A drone's folding arm is held open by a hand lever, 1,200 of them a year, that hooks over a stud and draws the two halves of the joint together against a pull of about 1.6 kN. The lever turns on an 8 mm shoulder screw, which leaves 4.9 mm between the joint's side and its head, 0.9 mm of that for a wave washer; from this pivot, the stud stands 17 mm along and 2 mm below, with an 8 mm land 2.8 mm high and an M6 thread beyond for a thumb nut whose 13 mm collar must keep the shut lever from lifting. It opens upwards by 95 degrees, is worked by thumb, and lives outdoors among wet and farm chemicals.

The screw leaves 4 mm for the lever, so it is cut from 4 mm sheet by laser. The notch opens downwards and drops over the stud. Its arc is centred 2 mm off the pivot, which makes the outer flank a shallow cam: turning the lever draws the joint shut. The notch runs on 8 degrees past the stud, worth 2 × 0.14 = 0.28 mm of wear.

The pull bends the bridge above the notch, about 7 mm high, to roughly 650 MPa if it is taken as a straight beam. The notch's tight curve, and the 5.3 mm that is left where the back runs down toward the pivot, raise the peak at the notch's edge to about 1,100 MPa. So the steel is 420 stainless, hardened to 45 HRC, which yields near 1,200 MPa and also resists wear at the cam. That leaves little in hand. A rounded back adds metal over the notch, where the bending moment is greatest.

A 16 mm recess, 1 mm deep, takes the nut's collar, so the lever cannot lift until the nut is backed off. It leaves 3 mm of steel, just above the stud's land, so the nut clamps the lever and not the land. The 19 mm tail is bent out 20 degrees for the thumb before hardening.

The model, in build123d:

```python
"""Latch."""

import math
from build123d import *

RIGHT = (Align.MIN, Align.CENTER)
PAD_H = 8
LATCH_X = 8.5
KNOB_Z = -2
LATCH_T, LATCH_HEAD, LATCH_TAIL, LATCH_BEND, LATCH_RADIUS, LATCH_BORE, LATCH_NOTCH = 4, 33, 19, 20, 6, 8.1, 9.2
LATCH_CAM, LATCH_TAKE_UP, LATCH_BACK, LATCH_BACK_R = 2, 8, (-19.5, 0.5), 12  # the notch's offset, and the degrees that it runs on
LATCH_SINK_D, LATCH_SINK, LATCH_SINK_AT = 16, 1, (-2 * LATCH_X, KNOB_Z + 1)  # the knob's collar stands in this recess, so that the latch cannot lift
STUD_D = 8


def latch_head():
    """The flat part of the latch, its eye at the origin. The notch lies off centre: its outer flank is a self-locking cam that draws the joint shut on the stud."""
    stud = Vector(-2 * LATCH_X, KNOB_Z)
    centre = stud.normalized().rotate(Axis.Z, 90) * LATCH_CAM
    arm = stud - centre
    with BuildSketch() as head:
        Circle(PAD_H)
        Rectangle(LATCH_HEAD, 2 * PAD_H, rotation=180, align=RIGHT)
        with Locations(LATCH_BACK):
            Circle(LATCH_BACK_R)
        Circle(LATCH_BORE / 2, mode=Mode.SUBTRACT)
        with BuildLine(mode=Mode.PRIVATE) as way:
            CenterArc(centre, arm.length + (STUD_D - LATCH_NOTCH) / 2, math.degrees(math.atan2(arm.Y, arm.X)) - LATCH_TAKE_UP, 55)
        SlotArc(way.edge(), LATCH_NOTCH, mode=Mode.SUBTRACT)
        fillet([v for v in head.vertices() if abs(abs(v.Y) - PAD_H) < 1e-4 and -LATCH_HEAD + 1 < v.X < -1], 1)
    return head.sketch


def latch_tail():
    with BuildSketch() as tail:
        Polygon((0, PAD_H), (-LATCH_TAIL, PAD_H - 2), (-LATCH_TAIL, 2 - PAD_H), (0, -PAD_H), align=None)
        fillet(tail.vertices().group_by(Axis.X)[0], 3)
    return tail.sketch


fold = Axis((-LATCH_HEAD, 0, LATCH_T + LATCH_RADIUS), (0, 1, 0))
with BuildPart() as latch:
    extrude(latch_head(), amount=LATCH_T, dir=(0, 0, 1))
    revolve(latch.faces().sort_by(Axis.X)[0], axis=fold, revolution_arc=LATCH_BEND)
    with BuildSketch(Plane(Face.make_rect(1, 1, Plane((-LATCH_HEAD, 0, 0))).rotate(fold, LATCH_BEND))):
        add(latch_tail())
    extrude(amount=LATCH_T)
    with Locations((*LATCH_SINK_AT, LATCH_T)):
        Hole(LATCH_SINK_D / 2, LATCH_SINK)

result = latch.part
```
